A robot car for schools measures its travel by counting light pulses at each drive wheel. This part interrupts the light. It turns with the gearmotor's output shaft, on the end away from the wheel, at up to 200 rpm; one turn is 204 mm of travel, and we want a pulse every 12 mm or finer.

Datum is the shaft's end face, on its axis. The shaft is 5.4 mm across with two flats 3.7 mm apart, which run 8.5 mm back from the end. The gearbox face is 9.2 mm back. The deck's underside lies 11.25 mm above the axis and its top 14.25 mm. An opening in it, 19.5 mm long, spans from 1.8 mm beyond the shaft's end to 4.6 mm back. Nothing may stand above the deck.

A light barrier, its 5 mm gap centred 1.4 mm back, reaches down across that opening. Pupils fit the part by hand, without glue. Quantity: 100,000 a year.

At 204 mm a turn, 12 mm steps need at least 17 slots. I take 20, for 10.2 mm.

The disc is 25.5 mm across, so its edge rises 1.5 mm into the deck's opening and stays 1.5 mm below the top. At 2.5 mm thick it leaves at least 1.1 mm on each side in the barrier's gap. The slots are 3.8 x 1.2 mm on a 9.4 mm radius. The bars between them are 1.2 mm wide at their narrowest, and a 1.45 mm ring closes the outside.

I mould it in black ABS, which blocks the light. All slots and the bore draw one way; the back is flat and carries the sprue inside the ring of slots.

The socket has 0.06 mm of play on the shaft, and its flats drive. A small rib on each flat is 0.1 mm tight and holds the disc, so it goes on by hand. A lead-in on the gearbox side helps it start.

The part in CadQuery (millimetres):

```python
"""Encoder disc."""

import math
import cadquery as cq

SIDES = (-1, 1)  # toward -y, toward +y
SLIP = 0.06  # of the sockets that are pushed on the output shaft by hand
CRUSH, CRUSH_RIB_R = 0.1, 0.25  # a rib on each flat makes such a socket 0.2 tight across the two
LEAD_IN, LEAD_IN_ANGLE = 0.3, 40
SHAFT_D = 5.4
SHAFT_FLATS = 3.7
DISC_D, DISC_T, DISC_SLOTS, DISC_SLOT, DISC_SLOT_R = 25.5, 2.5, 20, (3.8, 1.2), 9.4


def both_sides(points):
    return [(x, side * y) for x, y in points for side in SIDES]


def flatted(workplane, diameter, flats):
    """A circle with two flats, which face y."""
    r, y = diameter / 2, flats / 2
    x = math.sqrt(r**2 - y**2)
    return (
        workplane.moveTo(x, -y)
        .threePointArc((r, 0), (x, y))
        .lineTo(-x, y)
        .threePointArc((-r, 0), (-x, -y))
        .close()
    )


def shaft_seat(mouth_z, end_z):
    """A socket for the TT output shaft, with a lead-in. It slips over the shaft, whose flats drive it; only a rib on each flat is tight."""
    diameter, flats = SHAFT_D + SLIP, SHAFT_FLATS + SLIP
    entry = math.copysign(LEAD_IN, end_z - mouth_z)
    depth = end_z - mouth_z - entry
    widening = 2 * LEAD_IN * math.tan(math.radians(LEAD_IN_ANGLE))
    base = cq.Workplane("XY", origin=(0, 0, mouth_z + entry))

    ribs = (
        cq.Workplane("XY", origin=(0, 0, mouth_z + entry))
        .pushPoints(both_sides([(0, SHAFT_FLATS / 2 + CRUSH_RIB_R - CRUSH)]))
        .circle(CRUSH_RIB_R)
        .extrude(depth)
    )
    socket = flatted(base, diameter, flats).extrude(depth).cut(ribs)

    narrow = flatted(cq.Workplane("XY", origin=(0, 0, mouth_z + entry)), diameter, flats)
    lead_in = flatted(
        narrow.workplane(offset=-entry), diameter + widening, flats + widening
    ).loft()
    return socket.union(lead_in)


slots = (
    cq.Workplane("XY")
    .polarArray(DISC_SLOT_R, 0, 360, DISC_SLOTS)
    .rect(*DISC_SLOT)
    .extrude(DISC_T)
    .edges("|Z")
    .fillet(0.3)
)

result = (
    cq.Workplane("XY")
    .circle(DISC_D / 2)
    .extrude(DISC_T)
    .cut(slots)
    .cut(shaft_seat(DISC_T, 0))
)
```
